Where a stainless tow strut is screwed to the aluminium frame of a sonar vehicle, the two metals must not be joined electrically, or the sea eats the aluminium. A plastic sheet already parts the faces. The two upper M10 screws, however, thread into the aluminium and pass through the strut. Design the piece that keeps screw and strut apart. Two are needed.

From the strut flange's front face:
- the flange is 12 mm thick and its hole is 14.3 mm;
- behind it lies the 2 mm sheet, with an 11 mm hole;
- in front, under the screw's head, goes a steel washer, 20 mm across.

When the tether leads down and aft, a snatch pulls each screw with about 6.3 kN.

The piece has to part the metals in two places, so it is a sleeve with a head: the sleeve lines the hole, and the head lies under the washer. I turn it from phenolic laminate, which insulates and creeps little under a tightened screw.

The sleeve is 14 mm outside, an easy fit in the 14.3 mm hole, and 10.5 mm inside for the M10 screw. It is 11.5 mm long, half a millimetre short of the flange's back. So it never bottoms on the sheet, and the head always seats.

The head is 24 mm across and 3 mm thick. It stands 2 mm past the washer all round, which keeps the washer's edge from touching the strut. Between washer and flange, the ring from 14.3 to 20 mm has 153 mm². The screw's own tightening presses it all the time, and must exceed 6.3 kN, or a snatch lifts the flange. Tightened with 20 N m, the screw pulls about 10 kN, which is 65 MPa. Even with the whole snatch on top, 16.3 kN press the ring with 106 MPa. The laminate bears that: it crushes at about 170 MPa along its layers, and later across them.

The model, in CadQuery:

```python
"""Strut bush."""

import cadquery as cq

PLATE = 12  # the strut flange's thickness
STRUT_BUSH_D = 14
STRUT_BUSH_HEAD = (24, 3)
STRUT_BUSH_BORE = 10.5
STRUT_BUSH = [(STRUT_BUSH_D / 2 - 0.5, PLATE - 0.5), (STRUT_BUSH_D / 2, PLATE - 1), (STRUT_BUSH_D / 2, 0), (STRUT_BUSH_HEAD[0] / 2, 0),
              (STRUT_BUSH_HEAD[0] / 2, 0.5 - STRUT_BUSH_HEAD[1]), (STRUT_BUSH_HEAD[0] / 2 - 0.5, -STRUT_BUSH_HEAD[1])]
outside = STRUT_BUSH
bore = STRUT_BUSH_BORE

result = (
    cq.Workplane("XZ")
    .polyline([*outside, (bore / 2, outside[-1][1]), (bore / 2, outside[0][1])])
    .close()
    .revolve(360, (0, 0), (0, 1))
)
```
